In the cheek of a robot's wrist, two equal gears and an idler between them pass on the drive of the last axis. Design the equal gear; with two in each robot we need 1,200 a year.

The idler has 38 teeth of module 1.5, at 51 mm centre distance. Peak torque is 22.5 N m, reversing, at about 2,800 rpm, in grease.

Heights count from the outer face of the shaft's bearing. The shaft's 15.01 ground journal ends in a shoulder at 4.2. Beyond it the shaft is 12 across, with two flats 10.02 apart, and stops at 12.5 with an M5 thread in its end. The idler's teeth stand from 2 to 13. Round the bearing, screw heads at radii of 22 to 31 rise to 1. The gear must not touch the bearing.

The centre distance settles the teeth: 51 × 2 / 1.5 − 38 = 30, with tips 48 across. At 22.5 N m the tooth force is 22.5 / 0.0225 = 1,000 N, so I use 16MnCr5, hobbed and case-hardened, with 10 mm of face.

Centring and driving are kept apart. The first 4 mm of the bore is ground to 14.99 and grips the journal, which makes the gear run true. Behind it, two flats, wire-cut after hardening, take the torque and fit tightly, because the drive reverses.

The step between them rests on the shaft's shoulder. That holds the gear's face at 0.2, just off the bearing. The gear ends at 13.2, past the shaft's end, so a washer and end screw can pull it tight.

A 21 mm hub, 3 long, lifts the teeth to 3.2 and over the screw heads. The flanks are lapped together with the idler's.

CAD program (CadQuery, mm):

```python
"""Cheek gear. z = 0 is its face by the bearing, at height 0.2 in the brief."""

import math
import cadquery as cq

LEAD = 0.5                  # lead-in chamfer
PRESS = 0.01                # interference of a bearing ring in its seat


def polar(radius, angle):
    return (radius * math.cos(math.radians(angle)), radius * math.sin(math.radians(angle)))


def two_flats(d, flats, start, end):
    """The hole for a shaft with two flats."""
    hole = cq.Workplane("XY", origin=(0, 0, start)).circle(d / 2).extrude(end - start)
    return hole.intersect(cq.Workplane("XY", origin=(0, 0, start)).rect(2 * d, flats).extrude(end - start))


WRIST_MODULE = 1.5
CHEEK_GEAR = 30
CHEEK_PLAY = 0.05


def gap_side(module, teeth, play, heights=(-1.25, -0.6, 0, 0.6, 1.2)):
    """Points (radius, half angle of the gap) up an involute flank of 20 degrees."""
    pitch = module * teeth / 2
    base = pitch * math.cos(math.radians(20))

    def involute(r):
        a = math.acos(min(base / r, 1))
        return math.tan(a) - a

    half = (math.pi * module / 2 + play) / (2 * pitch) - involute(pitch)
    radii = [pitch + h * module for h in heights]
    return [(r, math.degrees(half + involute(r))) for r in radii]


def spur_gaps(module, teeth, start, end, play):
    left, right = ([polar(r, s * a) for r, a in gap_side(module, teeth, play)] for s in (1, -1))
    gap = (
        cq.Workplane("XY", origin=(0, 0, start))
        .moveTo(*right[0])
        .spline(right[1:], includeCurrent=True)
        .lineTo(*left[-1])
        .spline(left[-2::-1], includeCurrent=True)
        .close()
        .extrude(end - start)
        .val()
    )
    return cq.Workplane("XY").polarArray(0, 180 / teeth, 360, teeth).eachpoint(lambda loc: gap.moved(loc))


def tip_d(module, teeth):
    return module * (teeth + 2)


CHEEK_DRIVE = (12, 10)
CHEEK_LAND = 4  # a cheek gear is centred on the end of its shaft's journal


def make_cheek_gear():
    start, end = 3, 13
    hub, tip = 21 / 2, tip_d(WRIST_MODULE, CHEEK_GEAR) / 2
    seat, bore = (15 - PRESS) / 2, 9.6 / 2
    profile = [
        (seat + LEAD, 0), (hub - LEAD, 0), (hub, LEAD), (hub, start),
        (tip - LEAD, start), (tip, start + LEAD), (tip, end - LEAD), (tip - LEAD, end),
        (bore + LEAD, end), (bore, end - LEAD), (bore, CHEEK_LAND + LEAD), (bore + LEAD, CHEEK_LAND),
        (seat, CHEEK_LAND), (seat, LEAD),
    ]
    return (
        cq.Workplane("XZ")
        .polyline(profile)
        .close()
        .revolve(360, (0, 0, 0), (0, 1, 0))
        .cut(two_flats(CHEEK_DRIVE[0] + 0.3, CHEEK_DRIVE[1], -5, 110))
        .cut(spur_gaps(WRIST_MODULE, CHEEK_GEAR, start - 1, end + 1, CHEEK_PLAY))
    )


result = make_cheek_gear()
```
